Closes a round end of a gimbal fork on a drone. Behind it are screws and thin leads on one side of the fork, and a pivot on the other. A technician takes it off to reach them. The datum is the cup's rim, on its axis.

- The rim is 34 mm outside. The cup's mouth is 30.6 mm and narrows inward by 2 degrees a side.
- Leads cross the cup from 2.4 mm below the rim downward; they mustn't be pinched.
- No screw or thread is available in the rim.
- There is no load but handling and wind. It turns with the fork, so it should be light.
- Rain and sunlight; it is a visible surface next to painted metal.
- 80,000 a year.

With no load and no thread to use, this can be a thin plastic lid. PC-ABS takes knocks, looks right beside painted metal and is moulded in a plain two-plate tool. It must be a UV-stabilised grade, as plain PC-ABS fades and turns brittle in sunlight.

The disc is 34 mm across, flush with the cup, and mostly 1.3 mm thick with a sloped edge. Its flat border sits on the rim and is held by tape that peels for service.

A ring-shaped lip centres it. The lip is 30.3 mm outside in the 30.6 mm mouth, about 0.7 mm thick, and reaches 1.5 mm in. That leaves 0.9 mm to the leads. A ring was chosen over a solid plug, which would make a thick spot that sinks on the visible face. The ring is thin for the same reason: 0.75 mm at the root and 0.65 mm at the tip. Its root is 58% of the 1.3 mm disc, where about 60% is the usual limit; a root of 1.1 mm would be 85%, and could still leave a faint sunken line there. A low raised ring surrounds the middle of the outer face.

The part in FreeCAD (millimetres):

```python
"""Yoke cap."""

import FreeCAD as App
import Part
from FreeCAD import Vector

JOINT_D = 34
SPIGOT_D = 30.3

# A profile of (radius, height), revolved about Z
profile = [(0, 0), (SPIGOT_D / 2 - 0.75, 0), (SPIGOT_D / 2 - 0.65, -1.5), (SPIGOT_D / 2, -1.5), (SPIGOT_D / 2, 0),
           (JOINT_D / 2, 0), (JOINT_D / 2, 0.7), (JOINT_D / 2 - 1.5, 1.3),
           (5.4, 1.3), (5, 1.7), (3.4, 1.7), (3, 1), (0, 1)]
points = [Vector(r, 0, z) for r, z in profile]
face = Part.Face(Part.makePolygon(points + points[:1]))
cap = face.revolve(Vector(0, 0, 0), Vector(0, 0, 1), 360)

result = cap
Part.show(result)
```
